Requirements for the palm side of an index-finger pocket, on a glove that moves a weak hand by air:

- It holds an 18 mm finger against a back piece that is already made, 2 mm thick and 22 mm wide, with a rounded end at the fingertip.
- The back carries the blocks of the air bellows, and is shaped to a half closed finger. From the mouth on it bends down by about 11° over the middle joint, 37° over the end joint and 45° over the fingertip.
- Its edge meets the back's edge up one side, round the tip and down the other. A seam joins them.
- Datum: the pocket's mouth. There the pocket is 22 mm deep outside, from the back's outer face. About 65 mm further on, near the nail, it is 14 mm deep.
- The mouth must stay closed round the finger when the glove pulls it straight.
- Some bare skin must touch the object held.
- It has to bend with the finger and stand sweat.

The shop cuts and sews flat cloth, and needs 30,000 a year.

A flat piece can be laid round a finger without darts if it curves only one way. I die-cut it from 2 mm neoprene fabric and lay it in a half round of 9 mm inside radius, which suits the 18 mm finger. Outside it is 22 mm across, the same as the back.

Its long edge is the back's seam, unrolled. The two lengths match only within a few per cent, and the fabric's stretch takes up the rest. The palm side runs straight under the bent back, so the pocket's depth first grows from 22 to about 26 mm, some 20 mm from the mouth, and then falls to 14 mm near the nail. The sides rise and fall with it.

A lens-shaped slot across the palm side bares some skin. It is 5.5 mm wide at its middle and about 22 mm long in the flat. It starts 10 mm from the mouth, so an unbroken band of that width still holds the finger to the back. The die cuts slot and outline in one stroke.

The part in CadQuery (millimetres):

```python
"""Index pocket. The palm side: one flat piece with a slot, laid round the digit and closed on to the back by the overedge seam.
It is built lying on its side: the middle of the mouth's palm edge is at y = 0, the tip lies toward +y and the back toward -x."""

import math
import cadquery as cq

NECK_LEAN = 20
BELLOWS = {"Short bellows": (27, 22), "Knuckle bellows": (33, 13), "Tip bellows": (43, 57)}
BLOCK_LENGTH = 16.5
AXIS_HEIGHT = 9.5
TIP_LENGTH = 14
TIP_WEDGE = 20
START = (78.5, 25.5, 29, 15, -2, -41)
CHAIN = [("Knuckle bellows", -42, 24), ("Short bellows", -15, 1), ("Tip bellows", 6, -2)]
FABRIC = 2
SINK = 0.4
SEAM_SINK = 0.8  # how far the overedge draws a palm side's edge into its back
WIDTH, HEIGHT, TIP_HEIGHT, SHARE, ROLL = 22, 22, 14, 0.5, 2
BACK_RADII = (25, 40)  # a pocket's back bends over the middle joint and over the end joint
NAIL_BEND = (11, 45, 9)  # then down over the fingertip: distance from the tip block's middle, angle, inside radius
BAND_WIDTH, SLOT_WIDTH, SLOT_ANGLE = 10, 5.5, 130  # the lens-shaped slot across the palm side leaves a band at the mouth


def pos(x=0, y=0, z=0):
    return cq.Location(cq.Vector(x, y, z))


def rot(x=0, y=0, z=0):
    origin = cq.Vector(0, 0, 0)
    return (cq.Location(origin, cq.Vector(1, 0, 0), x)
            * cq.Location(origin, cq.Vector(0, 1, 0), y)
            * cq.Location(origin, cq.Vector(0, 0, 1), z))


def pose(x, y, z, yaw, pitch, roll):
    return pos(x, y, z) * rot(z=yaw) * rot(y=pitch) * rot(x=roll)


def spot(place, x=0, y=0, z=0):
    return cq.Vector(*(place * pos(x, y, z)).toTuple()[0])


def way(place, x=0, y=0, z=0):
    return spot(place, x, y, z) - spot(place)


def along(kind, s):
    """The place s along a bellows' axis from its first fold. The necks run on straight."""
    length, bend = BELLOWS[kind]
    radius, bent = length / math.radians(bend), min(max(s, 0), length)
    return rot(y=-min(bend / 2, NECK_LEAN)) * pos(z=-radius) * rot(y=bend * bent / length) * pos(s - bent, 0, radius)


def allowance(angle, radius, thickness):
    return math.radians(abs(angle)) * (radius + thickness / 2)


def bend_start(bend, thickness):
    """The place in the flat where a bend begins, with y along its line."""
    x, skew, angle, radius = bend
    return pos(x) * rot(z=skew) * pos(-allowance(angle, radius, thickness) / 2)


def bent(bend, thickness, share=1):
    """What a share of a bend does to the flat beyond it. It turns down, round the flat's underside."""
    _, _, angle, radius = bend
    start = bend_start(bend, thickness)
    return (start * pos(z=-radius) * rot(y=angle * share)
            * pos(-share * allowance(angle, radius, thickness), 0, radius) * start.inverse)


def laid(bends, x, y, thickness=FABRIC):
    """The place that a point of the flat's underside comes to."""
    place = pos()
    for bend in bends:
        share = spot(bend_start(bend, thickness).inverse, x, y).x / allowance(*bend[2:], thickness)
        place = place * bent(bend, thickness, min(max(share, 0), 1))
    return place * pos(x, y)


# The places of the digit's blocks. The tip block's is on its entry wall.
blocks = [pose(*START)]
for kind, turn, twist in CHAIN:
    bellows = blocks[-1] * pos(BLOCK_LENGTH / 2) * rot(x=turn) * along(kind, 0).inverse
    end = bellows * along(kind, BELLOWS[kind][0]) * rot(x=twist - turn)
    blocks.append(end if kind == "Tip bellows" else end * pos(BLOCK_LENGTH / 2))

# The fabric's face under the middle of each block.
TIP_SOLE = pos(z=-AXIS_HEIGHT) * rot(y=-TIP_WEDGE) * pos(TIP_LENGTH / 2)
soles = [block * pos(z=-AXIS_HEIGHT) * pos(z=SINK) for block in blocks[:-1]]
soles.append(blocks[-1] * TIP_SOLE * pos(z=SINK))

# The place on the back of the digit, between two blocks, where its pocket begins.
a, b = soles[1:3]
span = (spot(b) - spot(a)).Length
curve = cq.Edge.makeBezier([spot(a), spot(a, span / 3), spot(b, -span / 3), spot(b)])
ahead, up = curve.tangentAt(SHARE), way(b, z=1)
mouth = cq.Location(cq.Plane(curve.positionAt(SHARE), ahead, up - ahead * up.dot(ahead)))

# The flat of the pocket's back starts under the mouth, with its x toward the tip.
back_place = mouth * pos(z=-FABRIC)

# The bends that lay the back under the foot of each of its blocks and over the fingertip; and the blocks' places in the flat.
place, back_bends, feet = back_place, [], []
for sole, radius in zip(soles[2:], BACK_RADII):
    under = sole * pos(z=-FABRIC)
    seat = place.inverse * under
    normal = way(seat, z=1)
    skew, angle = math.atan2(normal.y, normal.x), math.acos(normal.z)
    start = normal.dot(spot(seat)) / math.sin(angle) - radius * math.tan(angle / 2)
    middle = start + allowance(math.degrees(angle), radius, FABRIC) / 2
    back_bends.append((middle / math.cos(skew), math.degrees(skew), math.degrees(angle), radius))
    place = place * bent(back_bends[-1], FABRIC)
    feet.append(place.inverse * under)
tip = feet[-1]
nail, ahead = spot(tip, NAIL_BEND[0]), way(tip, 1)
back_bends.append((nail.dot(ahead) / ahead.x, math.degrees(math.atan2(ahead.y, ahead.x)), *NAIL_BEND[1:]))

# The axis that the pocket's palm side is rolled round, from under the mouth toward the tip. Its z points to the back.
across = way(mouth * rot(x=ROLL), z=1).cross(spot(soles[-1]) - spot(mouth)).normalized()
near, far = (spot(end) - way(end, 1).cross(across).normalized() * depth
             for end, depth in ((mouth, HEIGHT), (soles[-1], TIP_HEIGHT)))
trough = cq.Location(cq.Plane(near, far - near, (far - near).cross(across))) * pos(z=WIDTH / 2)


def in_trough(at):
    """The place, seen from the trough's axis, that a point of the back's flat comes to."""
    return trough.inverse * back_place * laid(back_bends, at.x, at.y)


def seam_line(inset=0):
    """Points of the back's flat, up one side and down the other, where the palm side meets it, inset from its face."""
    # The back's end at the mouth lies square to the hand's length.
    edge = cq.Vector(0, 0, 1).cross(way(back_place.inverse, 1)).normalized()
    side = [(spot(tip) * (k / 8), edge * (1 - k / 8) + way(tip, y=k / 8)) for k in range(8)]
    rays = [*side, *((spot(tip), way(tip * rot(z=-turn), y=1)) for turn in range(0, 181, 18)),
            *((at, out * -1) for at, out in side[::-1])]
    points = []
    for at, out in rays:
        step = out * WIDTH
        while step.Length > 0.005:
            step = step * 0.5
            _, y, z = spot(in_trough(at + step)).toTuple()
            if math.hypot(y, min(z, 0)) < WIDTH / 2 - inset:
                at = at + step
        points.append(at)
    return points


pocket_bend = (0, 0, 180, WIDTH / 2 - FABRIC)
bend_width = allowance(*pocket_bend[2:], FABRIC)

# The flat's long edge is the back's seam, unrolled. The two match within a few per cent, which the fabric's stretch takes up.
radius, points = pocket_bend[3] + FABRIC / 2, []
for at in seam_line(FABRIC / 2):
    x, y, z = spot(in_trough(at), z=SEAM_SINK).toTuple()
    points.append(cq.Vector(math.copysign(radius * math.atan2(abs(y), max(-z, 0)) + max(z, 0), y), x, 0))
outline = cq.Wire.assembleEdges([
    cq.Edge.makeSpline(points),
    cq.Edge.makeThreePointArc(points[-1], cq.Vector(0, 0, 0), points[0]),
])
flat = cq.Face.makeFromWires(outline)

# The plain sides, before and after the bend
reach = 400
sides = []
for sign in (-1, 1):
    half = cq.Face.makePlane(reach, reach, cq.Vector(sign * (bend_width + reach) / 2, 0, 0), cq.Vector(0, 0, 1))
    plain = flat.intersect(half).Faces()[0]
    sides.append(cq.Solid.extrudeLinear(plain, cq.Vector(0, 0, FABRIC)))

# The bend, through sections across the fabric
steps, sections = 24, []
for share in (math.sin(math.pi / 2 * k / steps) ** 2 for k in range(steps + 1)):
    x = bend_width * (share - 0.5)
    line = cq.Edge.makeLine(cq.Vector(x, -reach, 0), cq.Vector(x, reach, 0)).intersect(flat).Edges()[0]
    low, high = sorted(v.Y for v in line.Vertices())
    turned = bent(pocket_bend, FABRIC, share)
    corners = [spot(turned, x, y, z) for y, z in ((low, 0), (high, 0), (high, FABRIC), (low, FABRIC))]
    sections.append(cq.Wire.makePolygon(corners, close=True))
curved = cq.Solid.makeLoft(sections)

folded = sides[0].fuse(curved, sides[1].moved(bent(pocket_bend, FABRIC)), glue=True, tol=1e-4)

# The slot
half, middle = allowance(SLOT_ANGLE, pocket_bend[3], FABRIC) / 2, BAND_WIDTH + SLOT_WIDTH / 2
slot = []
for turn in (math.radians(turn) for turn in range(-75, 76, 15)):
    x = half * math.sin(turn)
    near, far = (middle + side * SLOT_WIDTH / 2 * math.cos(turn) for side in (-1, 1))
    corners = [spot(laid([pocket_bend], x, y), z=z)
               for y, z in ((near, -1), (far, -1), (far, FABRIC + 1), (near, FABRIC + 1))]
    slot.append(cq.Wire.makePolygon(corners, close=True))

result = cq.Workplane(obj=folded).cut(cq.Workplane(obj=cq.Solid.makeLoft(slot)))
```
